- A lever that turns a servo's rotation into the pull of one or two steering rods.
- Fits a 25-tooth spline, 5.9 mm over the teeth and 4 mm long, standing 0.5 mm above the servo's boss. An M3 x 6 cap screw, head 5.5 mm, holds it; the shaft is tapped 6 mm deep.
- Rod ends need 1.6 or 1.8 mm holes, at several radii between 7 and 17 mm, on two opposite sides.
- One rod takes up to 2.2 N m. Two rods, one on each side, share 3.92 N m.
- Pushed on by thumb; used in rain and mud.
- 2,000 a year.

Glass-filled nylon (PA6-GF30) is stiff enough here and moulds the fine spline socket and the holes in one shot.

Each arm has four holes, 3 mm apart from 7.5 to 16.5 mm, alternating 1.8 and 1.6 mm. The arms taper towards the tips, as the bending does. A 13.9 mm disc widens the plate round the hub. With 2.2 N m on the outermost hole, the moment where the arm leaves that disc is 2.2 x 11.1 / 16.5 = 1.48 N m. The section there is 8.7 x 1.8 mm, so the stress is about 65 MPa.

The socket is 3.5 mm deep, less than the spline's length. The screw therefore clamps the horn against the shaft's end, and the hub stays 1 mm clear of the boss. Its flanks grip by 0.005 mm, a thumb's push. The screw head sits in a 0.7 mm recess over 1.4 mm of nylon, leaving 4.6 mm of thread in the shaft.

The part in CadQuery (millimetres):

```python
"""Two-arm horn, drawn hub up. On the servo it is turned over: the hub points down to the boss, and z = 0 is the outer face, where the screw goes in."""

import math
import cadquery as cq

SPLINE_TEETH = 25
SPLINE_D = 5.9
SPLINE_ROOT = 5.3
SPLINE_ANGLE = 90
ARM_T, ARM_TIP_R, ARM_ROOT_R, ARM_EDGE, HOLE_FIRST, HOLE_PITCH, HOLE_D, FINE_HOLE_D = 1.8, 2.3, 5.2, 0.4, 7.5, 3, 1.8, 1.6
HUB_D, HUB_H, HUB_DEEP, HUB_BLEND, HORN_HOLE_D, DRAFT = 9.4, 5.6, 3.5, 0.8, 3.4, 1
HORN_GRIP, HORN_RELIEF, HORN_MOUTH = 0.005, 0.05, 0.35  # radial: a thumb's push fit on the spline's flanks, clear of its tips and roots
SLEEVE_MARK_D = 3.2
MARK_DEEP = 0.1
HEAD_SEAT_D, HEAD_SEAT_DEEP = 6, 0.7
LONG_SPAN = 39
TWO_ARM_DISC = 13.9


def polar(r, angle):
    return r * math.cos(angle), r * math.sin(angle)


def arm_outline(span, root_r):
    reach = span / 2 - ARM_TIP_R
    lean = math.acos((root_r - ARM_TIP_R) / reach)
    (x0, y0), (x1, y1) = polar(root_r, lean), polar(ARM_TIP_R, lean)
    return (
        cq.Workplane("XY")
        .moveTo(reach + x1, -y1)
        .threePointArc((span / 2, 0), (reach + x1, y1))
        .lineTo(x0, y0)
        .lineTo(-x0, y0)
        .lineTo(-reach - x1, y1)
        .threePointArc((-span / 2, 0), (-reach - x1, -y1))
        .lineTo(-x0, -y0)
        .lineTo(x0, -y0)
        .close()
    )


def link_holes(arms, numbers):
    return [polar(HOLE_FIRST + k * HOLE_PITCH, 2 * math.pi * n / arms) for n in range(arms) for k in numbers]


def spline_socket():
    """Corners of the hole for the 25-tooth servo spline."""
    point, half = SPLINE_ROOT / 2 - HORN_GRIP, math.radians(SPLINE_ANGLE / 2)
    side = [(r, half - math.asin(point / r * math.sin(half))) for r in (SPLINE_ROOT / 2 + HORN_RELIEF, SPLINE_D / 2 + HORN_RELIEF)]
    tooth = [(r, -a) for r, a in reversed(side)] + side
    return [polar(r, 2 * math.pi * k / SPLINE_TEETH + a) for k in range(SPLINE_TEETH) for r, a in tooth]


def horn(plate, holes, fine_holes):
    """A plate with link holes, and the hub that takes the spline. An ejector sleeve leaves its mark round each fine hole."""
    hub_foot_r = HUB_D / 2 + HUB_H * math.tan(math.radians(DRAFT))
    hub = (
        cq.Workplane("XZ")
        .polyline([(0, 0), (hub_foot_r, 0), (HUB_D / 2, HUB_H), (0, HUB_H)])
        .close()
        .revolve(360, (0, 0), (0, 1))
    )
    body = (
        plate.faces(">Z").edges().fillet(ARM_EDGE)
        .union(hub)
        .faces(">Z").edges().fillet(ARM_EDGE)
        .edges(cq.selectors.NearestToPointSelector((0, 0, ARM_T))).fillet(HUB_BLEND)
    )

    socket = cq.Workplane("XY", origin=(0, 0, HUB_H)).polyline(spline_socket()).close().extrude(-HUB_DEEP)
    size = HORN_MOUTH + HORN_RELIEF
    mouth = cq.Solid.makeCone(
        SPLINE_ROOT / 2 + size, SPLINE_ROOT / 2, size, pnt=cq.Vector(0, 0, HUB_H), dir=cq.Vector(0, 0, -1)
    )
    body = body.cut(socket).cut(cq.Workplane(obj=mouth))

    arm_top = cq.Workplane("XY", origin=(0, 0, ARM_T))
    return (
        body.faces("<Z").workplane(origin=(0, 0, 0))
        .cboreHole(HORN_HOLE_D, HEAD_SEAT_D, HEAD_SEAT_DEEP)
        .copyWorkplane(arm_top)
        .pushPoints(holes)
        .hole(HOLE_D)
        .copyWorkplane(arm_top)
        .pushPoints(fine_holes)
        .cboreHole(FINE_HOLE_D, SLEEVE_MARK_D, MARK_DEEP)
    )


plate = (
    arm_outline(LONG_SPAN, ARM_ROOT_R)
    .extrude(ARM_T)
    .union(cq.Workplane("XY").circle(TWO_ARM_DISC / 2).extrude(ARM_T))
)

result = horn(plate, link_holes(2, (0, 2)), link_holes(2, (1, 3)))
```
